- Keeps fingers off a lead screw and its moving nut arm inside an open-sided housing.
- Datum: housing's middle, x = 0; its front, y = 0; its underside, z = 0.
- Nut arm: x = −42 to 40, front edge y = 103; it travels between z = 13 and 99. The nut's flange under it dips to z = 9, in a pocket of the bottom plate.
- Fixed bottom plate up to z = 10. Fixed bearing block from z = 102, front at y = 102, x = −44 to −4.
- Left rear post: front face y = 119, x = −64.5 to −44.5, with a slot for M4 nuts at x = −54.5.
- The lift's web, x = 33 to 40, moves up and down through the guarded plane. At the bottom it stands at z = 35 to 84; it rises by 78 mm, together with the nut arm. Left of it, the moving shelf leaves only y = 95 to 106 free, and at x = 20 two screw heads on its heel stand out to y = 102.7.
- A second guard stands at x = 42.5.
- Salt spray.
- 15 a year.

The only free strip for a fixed sheet is 11 mm deep, between shelf and heel, so this has to be thin and flat. I use 2 mm 5052 at y = 99 to 101: 2 mm in front of the nut arm, 4 and 5 mm from the shelf, and 1.7 mm from the screw heads on its heel.

From there it steps back at x = −46 and turns out along the post. Two bends make front, side and fixing tab from one laser-cut blank. The tab ends flush with the post.

The front stops at x = 31, about 2 mm short of the web. With the second guard that leaves an 11.5 mm slot, in which the 7 mm web has about 2 mm of play on each side.

The web fills that slot only at its own height. Below it a finger can get in and under the descending arm, which is 2 mm behind the sheet where ISO 13857 asks for 100 mm, so the sheet alone fails there. The web has to pass, so what fills the slot must move with it: I ask the shelf's designer for a tongue down from the web's underside at y = 98.5 to 102.5, 7 mm wide and 100 mm long: at the top of the travel the web is 103 mm above the bottom plate, so 3 mm stay open. An aluminium tongue as thin as the sheet would give way by 10 mm to a push of 10 N at its end; at 4 mm thick it gives 1.3 mm. But one lift carries an eddy-current cover meter, which needs the nearest metal 150 mm over its sole, and at work the tongue ends about 105 mm over it. So I ask for a tongue of epoxy with lengthwise glass fibres (about 40 GPa): at 4 mm thick it gives 2.2 mm, and its front then still stands 2 mm ahead of the arm. At the bottom of the travel it stands out 65 mm below the housing, so I ask for a notch in the bottom plate, at x = 31 to 42 and from the plate's opening back to y = 104.5, and for the same notch in the 8 mm guard frame that is screwed under two of the three housings. It leaves the tongue 2 mm at each side and behind.

In height it runs from z = 11 to 111. That covers the arm's whole travel and overlaps the bearing block by 9 mm. Right of the block the sheet alone fails at the top too: with the lift down, heel and web end at z = 84, so a finger can reach over the sheet's edge and left under the block, where the rising arm closes to 3 mm. I ask the shelf's designer to take the heel and the web up by 27 mm to z = 111, level with the sheet, and the block's designer to take its right end out by 4 mm to x = 0, 4 mm from the heel. The sheet leaves room for all of these. Without them it doesn't keep fingers off, so no lift may run under power until the tongue, its notches, the higher heel and web and the longer block are in place. The two 4.5 mm holes are drilled after bending, so the bends' error doesn't move them.

CAD program (CadQuery, mm):

```python
"""Screw shield. Its tab is screwed to the left rear post. Here z = 0 is 159 mm below the housing's underside."""

import cadquery as cq

CLEAR = {3: 3.4, 4: 4.5, 5: 5.5, 6: 6.6, 8: 9, 10: 11}
PROFILE_20 = (20, 6.2, 1.6, 11, 3.4, 6, 5.8, 4.2)
MODULE_W = 129
MODULE_D = 145
FACE_T = 6
POST = PROFILE_20[0]
BACK_Y = MODULE_D - FACE_T
MODULE_POST_X = (MODULE_W - POST) / 2
SHIELD_T, SHIELD_X, SHIELD_Y, SHIELD_Z, SHIELD_SCREW_Z = 2, (-46, 31), 101, (170, 270), (195, 245)  # two shields shut in the screw and the nut arm, but for a slot of 11.5

SHIELD_SEAT = BACK_Y - POST
SHIELD_SCREWS = [(-MODULE_POST_X, z) for z in SHIELD_SCREW_Z]

inner = SHIELD_T
outer = inner + SHIELD_T

shield = (
    cq.Workplane("XY", origin=(0, 0, SHIELD_Z[0]))
    .moveTo(SHIELD_X[1], SHIELD_Y)
    .lineTo(SHIELD_X[0] + inner, SHIELD_Y)
    .tangentArcPoint((-inner, inner))
    .lineTo(SHIELD_X[0], SHIELD_SEAT - outer)
    .tangentArcPoint((-outer, outer))
    .lineTo(-MODULE_W / 2, SHIELD_SEAT)
    .lineTo(-MODULE_W / 2, SHIELD_SEAT - SHIELD_T)
    .lineTo(SHIELD_X[0] - outer, SHIELD_SEAT - SHIELD_T)
    .tangentArcPoint((inner, -inner))
    .lineTo(SHIELD_X[0] - SHIELD_T, SHIELD_Y + inner)
    .tangentArcPoint((outer, -outer))
    .lineTo(SHIELD_X[1], SHIELD_Y - SHIELD_T)
    .close()
    .extrude(SHIELD_Z[1] - SHIELD_Z[0])
)

screw_holes = (
    cq.Workplane("XZ", origin=(0, SHIELD_SEAT, 0))
    .pushPoints(SHIELD_SCREWS)
    .circle(CLEAR[4] / 2)
    .extrude(SHIELD_T)
)

result = shield.cut(screw_holes)
```
